- Joins a folding fork to its cross shaft. The fork carries the roller on which a parked floor scrubber rests its nose.
- Datum: the shaft's axis. The shaft is 15.9 mm in diameter.
- The fork is a steel channel, 68 mm wide outside and 26 mm high, whose flat back lies 11.1 mm from the axis. The channel's bends have an outside radius of 6 mm. The roller's axis is 56 mm from the datum.
- Worst case, as a full machine is lifted: 1,280 N at the roller and 39 N m about the shaft.
- The shaft is pushed in sideways once the fork is in the frame. It must then be locked to the fork from below, with no slip in either direction.
- Splash water and grit.
- 4,000 a year.

The shaft comes last, so the fork needs a tube that the shaft can slide through and that can be locked afterwards. Mild steel tube, sawn to length, welds to the fork and is plated with it.

The outside diameter of 22.2 mm just touches the fork's back for the weld. A 3 mm wall leaves a 16.2 mm bore, 0.35 mm over the shaft. The length of 68 mm matches the fork, so the weld can use all 56 mm of the flat between its bends.

Two 5 mm cross holes, 40 mm apart, take spring pins through tube and shaft. They run square to the fork's arm. At the wall's mean radius of 9.6 mm, 39 N m on four hole edges is 39 / (4 x 0.0096) = 1,020 N each. The tube is loose on the shaft, so the pins also carry the 1,280 N at the roller, which adds at most 1,280 / 4 = 320 N to an edge. On 5 x 3 mm the sum of 1,340 N is 89 MPa, well under the steel's 235 MPa yield.

The model, in CadQuery:

```python
"""Roller sleeve. Welded to the fork, and pinned to the shaft across the line of its load."""

import cadquery as cq

SIDES = (1, -1)

FORK_HALF = 34
SLEEVE_D = 22.225
SLEEVE_WALL = 3
SLEEVE_HOLES = [(s * 20, 0) for s in SIDES]

sleeve = (
    cq.Workplane("YZ")
    .circle(SLEEVE_D / 2)
    .circle(SLEEVE_D / 2 - SLEEVE_WALL)
    .extrude(FORK_HALF, both=True)
)
pins = cq.Workplane("XY").pushPoints(SLEEVE_HOLES).circle(5 / 2).extrude(SLEEVE_D / 2 + 1, both=True)

result = sleeve.cut(pins)
```
